- Closes the right end of a pole-mounted breaker's box and stands that end on the pole bracket.
- Datums: bracket level, and the outer face of the box's end.
- The box shell, 3 mm stainless sheet, is 230 mm wide. It meets the inner face from 20 to 209 mm up; its upper corners have a 6 mm outside radius.
- Bracket: flat, with two M12 bolts 160 mm apart, 30 mm outside the outer face.
- Fittings under the box hang down to 9 mm above the bracket.
- The outer face carries an earth boss, two handle lugs and a rating plate; the inner face carries two cable-rail posts.
- Load down: about 2.8 kN. That is half of 185 kg (910 N), half of six line loads of 300 N (900 N), and about 940 N from crosswise line pull.
- Rain and condensing damp; the box is IP54.
- 600 a year.

One piece has to be both wall and foot. I cut it from 3 mm stainless 304 and fold the foot outward, so the weight passes from wall to foot through a bend and not through a weld. The thickness equals the shell's, which suits the weld between them, and the box is pickled and passivated once welded.

The outward foot reaches both bracket bolts beside the box, where a spanner can get at them. It is 54 mm wide, which leaves 17.5 mm of metal beyond the slots. These are 13 mm wide and 19 mm long across the box, so an M12 bolt can sit 3.5 mm off its place either way.

The wall runs from the bracket to 209 mm. Its lowest 20 mm lifts the shell, and the fittings below it, clear of the bracket. The top corners are rounded to 6 mm to follow the shell's bends, so that the weld runs round without a step.

The model, in OpenSCAD:

```openscad
// End plate. Its outer face is x = 0; the foot takes two M12 bolts of the pole bracket.

$fn = 96;

LENGTH = 1056;
BOX_L = 948;
BOX_W = 230;
BOX_TOP = 209;
BOX_T = 3;
WALL_Y = BOX_W / 2;
FOOT_W = (LENGTH - BOX_L) / 2;
FOOT_SLOT = [19, 13];
FOOT_SLOT_OUT = 30;
FOOT_SLOT_PITCH = 160;
TOP_R = 2 * BOX_T;
FOOT_R = 4;
eps = 0.01;

function polar(radius, angle, centre = [0, 0]) =
    centre + radius * [cos(angle), sin(angle)];

function arc(radius, start, end, centre, steps = 24) =
    [for (i = [0:steps]) polar(radius, start + (end - start) * i / steps, centre)];

// The section of the bent strip, x out and y up.
module folded() {
    bend = [BOX_T, 2 * BOX_T];
    polygon(concat(
        [[FOOT_W, 0], [FOOT_W, BOX_T]],
        arc(BOX_T, 270, 180, bend),
        [[0, BOX_TOP], [-BOX_T, BOX_TOP]],
        arc(2 * BOX_T, 180, 270, bend)
    ));
}

// The waste outside a rounded corner; the arc's centre is the origin.
module corner(radius) {
    linear_extrude(2 * (BOX_T + eps), center = true)
        difference() {
            square(radius + eps);
            circle(radius);
        }
}

module slot(length, width) {
    linear_extrude(2 * (BOX_T + eps), center = true)
        hull()
            for (side = [-1, 1])
                translate([0, side * (length - width) / 2])
                    circle(d = width);
}

difference() {
    rotate([90, 0, 0])
        linear_extrude(BOX_W, center = true)
            folded();

    for (side = [0, 1])
        mirror([0, side, 0]) {
            translate([0, WALL_Y - TOP_R, BOX_TOP - TOP_R])
                rotate([90, 0, 90])
                    corner(TOP_R);
            translate([FOOT_W - FOOT_R, WALL_Y - FOOT_R, 0])
                corner(FOOT_R);
            translate([FOOT_SLOT_OUT, FOOT_SLOT_PITCH / 2, 0])
                slot(FOOT_SLOT[0], FOOT_SLOT[1]);
        }
}
```
